Can you do the piece that closes the left end of a gantry's control nose and fixes the nose to the base?

Datum: x inward from the machine's left face, y back from the front datum, z up from the bench. The nose ends at x 2, and the cheek should finish flush with the machine's side. In y, z the nose's outline runs (10, 125), (0, 125), (-45, 85), (-45, 65), (-35, 65), (-35, 15), with 5 mm radii at the second and third corners. It has M3 threads in its end at (1.5, 119), (-39.5, 70.5) and (-29, 19.6).

Behind, the side rail's end face is at y 10, with M4 threads at x 13, z 42 and 82. The stop button is on the nose, so allow for a 50 N blow on this end. The outside is in plain view. 300 a year.

One folded sheet does both jobs: a side plate to the nose's outline, and a flange turned inward against the rail's end. The 2 mm left outside the nose sets the thickness. I use 5052-H32, which bends at a 2 mm inside radius without cracking, and laser-cut the outline and holes in one go.

The flange runs from z 32 to 92, 10 mm past each M4 hole, and reaches 21 mm in. Short cuts, 2 mm beyond it at each end, free the bend from the rest of the edge, so the plate above and below stays flat and runs on to the rail.

A 50 N blow down on the nose's front edge, 55 mm ahead of the rail, makes 2.75 N m. Over the 40 mm between the M4 screws that is about 69 N of pull on the upper one, plus 25 N across each, which is little. The cheek goes onto the rail first, while its screws can still be reached. The nose then slides in and takes three M3 screws from the side.

CAD program (build123d, mm):

```python
"""Left cheek."""

from build123d import *

RIGHT = (1, 0, 0)
LEFT = (-1, 0, 0)
BACK = (0, 1, 0)
UP = (0, 0, 1)
CLEAR = {2: 2.4, 3: 3.4, 4: 4.5, 5: 5.5, 6: 6.6}
CUT = Mode.SUBTRACT


def spots(x, y, z, out=UP):
    """Places on a face that looks toward out; each coordinate is a number or a row of numbers."""
    xs, ys, zs = (v if isinstance(v, (tuple, list, range)) else (v,) for v in (x, y, z))
    return [Plane((a, b, c), x_dir=BACK if out[0] else RIGHT, z_dir=out).location for a in xs for b in ys for c in zs]


BASE_BOTTOM = 15
BASE_TOP = 125
RAIL_FRONT = 10
CHEEK_T = 2
RIB_Z, RIB_IN = (42, 82), 13
LIP_Y = -45
LIP_TOP = 85
LIP_BOTTOM = 65
STRIP_Y = -35
NOSE_SKIN = [(RAIL_FRONT, BASE_TOP), (0, BASE_TOP, 5), (LIP_Y, LIP_TOP, 5), (LIP_Y, LIP_BOTTOM, 1), (STRIP_Y, LIP_BOTTOM, 1),
             (STRIP_Y, BASE_BOTTOM, 1)]
NOSE_PORTS = [(1.5, 119), (-39.5, 70.5), (-29, 19.6)]


def outline(points):
    """A face through corners (x, y) or (x, y, radius)."""
    with BuildSketch() as sketch:
        Polygon(*[p[:2] for p in points], align=None)
        for x, y, radius in (p for p in points if len(p) == 3):
            fillet(sketch.vertices().sort_by_distance((x, y, 0))[0], radius)
    return sketch.sketch


def prism(points, axis, span, mode=Mode.ADD):
    """An outline drawn out along X (points are y, z), Y (x, z) or Z (x, y)."""
    plane = {"X": Plane.YZ.offset(min(span)), "Y": Plane.XZ.offset(-max(span)), "Z": Plane.XY.offset(min(span))}[axis]
    extrude(plane * outline(points), abs(span[1] - span[0]), dir=plane.z_dir, mode=mode)


def corners(a, b, radius=0):
    return [(p, q, radius) if radius else (p, q) for p, q in ((a[0], b[0]), (a[1], b[0]), (a[1], b[1]), (a[0], b[1]))]


def block(x, y, z, mode=Mode.ADD, radius=0):
    prism(corners(x, y, radius), "Z", z, mode)


def drill(places, d, depth):
    with Locations(*places):
        Cylinder(d / 2, depth, align=(Align.CENTER, Align.CENTER, Align.MAX), mode=CUT)


def folded(path, t, radius=None):
    """The section of a sheet whose outer face follows the path, which has square corners that all turn one way."""
    radius = radius or t
    points = [Vector(p) for p in path]
    ways = [(b - a).normalized() for a, b in zip(points, points[1:])]
    inward = [ways[0].cross(ways[1]).cross(way) * t for way in ways]
    inner = [p + a + b for p, a, b in zip(points, [Vector()] + inward, inward + [Vector()])]
    return [path[0], *[(*p, radius + t) for p in path[1:-1]], path[-1], (inner[-1].X, inner[-1].Y),
            *[(p.X, p.Y, radius) for p in inner[-2:0:-1]], (inner[0].X, inner[0].Y)]


flange = (RIB_Z[0] - 10, RIB_Z[1] + 10)
with BuildPart() as part:
    prism(NOSE_SKIN + [(RAIL_FRONT, BASE_BOTTOM)], "X", (0, CHEEK_T))
    block((0, CHEEK_T), (RAIL_FRONT - 5, RAIL_FRONT), (flange[0] - 2, flange[1] + 2), CUT)
    prism(folded([(0, 0), (0, RAIL_FRONT), (21, RAIL_FRONT)], CHEEK_T), "Z", flange)
    drill([at for y, z in NOSE_PORTS for at in spots(0, y, z, LEFT)], CLEAR[3], CHEEK_T)
    drill(spots(RIB_IN, RAIL_FRONT, RIB_Z, BACK), CLEAR[4], CHEEK_T)

result = part.part
```
